Carriages slide along an assembly stand by hand and must not lift off. They need a track to run on and hook under.
- The track lies on a strip 10 mm wide, 4 mm thick and 1,900 mm long, on top of a rail 1,930 mm long.
- The carriages' hooks leave a gap of 10.8 mm over the strip, and need at least 2 mm of hold on each side.
- M5 countersunk screws come down through track, strip and rail at five places, 460 mm apart, the middle one at mid-length. Carriages pass over them.
- Stop screws near both ends begin 9.7 mm from the track's centreline.
- The track must slide freely in the carriages' slot over the hooks, which is 16.2 mm wide and 4.2 mm high.
- Each carriage presses on it with about 100 N; locking studs bear on its edge.
- Salt water drips on it. Ten a year.

A flat bar on a narrower strip makes a T-shaped track with no milling. At 16 mm wide it overhangs the strip by 3 mm on each side. The hooks get (16 − 10.8) / 2 = 2.6 mm of hold, and the edge at 8 mm clears the stop screws.

Stainless 304 stands dripping salt water far better than plain steel, but it stains and can pit where the salt dries on it, so it must be rinsed with fresh water after use. The locking studs mark it less than aluminium. Bright flat bar comes smooth and to size, so it is only sawn to 1,900 mm and drilled.

It is 4 mm thick, which leaves 0.2 mm of play in the carriages' slot. The countersinks for the M5 heads go 3 mm deep, which leaves 1 mm of straight hole below and puts the heads 0.2 mm under the surface, so carriages run over them freely. The strip and rail carry the bar along its whole length, so it hardly bends under 100 N.

The part in build123d (millimetres):

```python
"""Guide bar."""

from math import radians, tan
from build123d import *

CLEAR = {3: 3.4, 4: 4.5, 5: 5.5, 6: 6.6, 8: 9.0}
SUNK_HEAD = 2.24  # ISO 10642: head over thread diameter
SUNK = 0.2  # countersunk heads lie this far under the face
UP = (Align.CENTER, Align.CENTER, Align.MIN)
AFT = Rot(0, 90, 0)  # turns z to +x


def plain(d, depth):
    return {"d": d, "depth": depth}


def clear(m, depth):
    return plain(CLEAR[m], depth)


def sunk(m, depth):
    return {**clear(m, depth), "countersink": round(SUNK_HEAD * m + 2 * SUNK, 2)}


def at(places, hole):
    return [(place, hole) for place in places]


GUIDE_L = 1900
GUIDE_W = 16
GUIDE_H = 8
STRIP_T = 4
GUIDE_T = GUIDE_H - STRIP_T
RAIL_SCREWS_X = [k * 460 for k in range(-2, 3)]
GUIDE_HOLES = at([Pos(x, 0, GUIDE_T) for x in RAIL_SCREWS_X], sunk(5, GUIDE_T + 1))


def section(outside, inside=None):
    """Half section of a turned piece from points (x, r), x rising; a third number is the radius of the arc that leads there."""
    inside = inside or [(outside[0][0], 0), (outside[-1][0], 0)]
    with BuildSketch() as half:
        with BuildLine():
            for path in (outside, inside, [outside[0], inside[0]], [outside[-1][:2], inside[-1][:2]]):
                for a, b in zip(path, path[1:]):
                    if len(b) > 2:
                        RadiusArc(a[:2], b[:2], b[2])
                    elif a[:2] != b:
                        Line(a[:2], b)
        make_face()
    return half.sketch


def hole_section(hole):
    """A hole along x, from 1 over its mouth; threads are plain, at the major diameter."""
    r = hole.get("ream", hole["d"]) / 2
    if "tap" in hole:
        mouth = [(-1, hole["tap"] / 2), (hole["tap_depth"], hole["tap"] / 2), (hole["tap_depth"], r)]
    elif "countersink" in hole:
        mouth = [(-1, hole["countersink"] / 2 + 1), (hole["countersink"] / 2 - r, r)]
    else:
        mouth = [(-1, r)]
    return section([*mouth, (hole["depth"], r), (hole["depth"] + r / tan(radians(59)), 0)])


def drill(holes):
    for place, hole in holes:
        cut = place * AFT
        revolve(cut * hole_section(hole), Axis.X.located(cut), mode=Mode.SUBTRACT)


with BuildPart() as guide:
    Box(GUIDE_L, GUIDE_W, GUIDE_T, align=UP)
    drill(GUIDE_HOLES)

result = guide.part
```
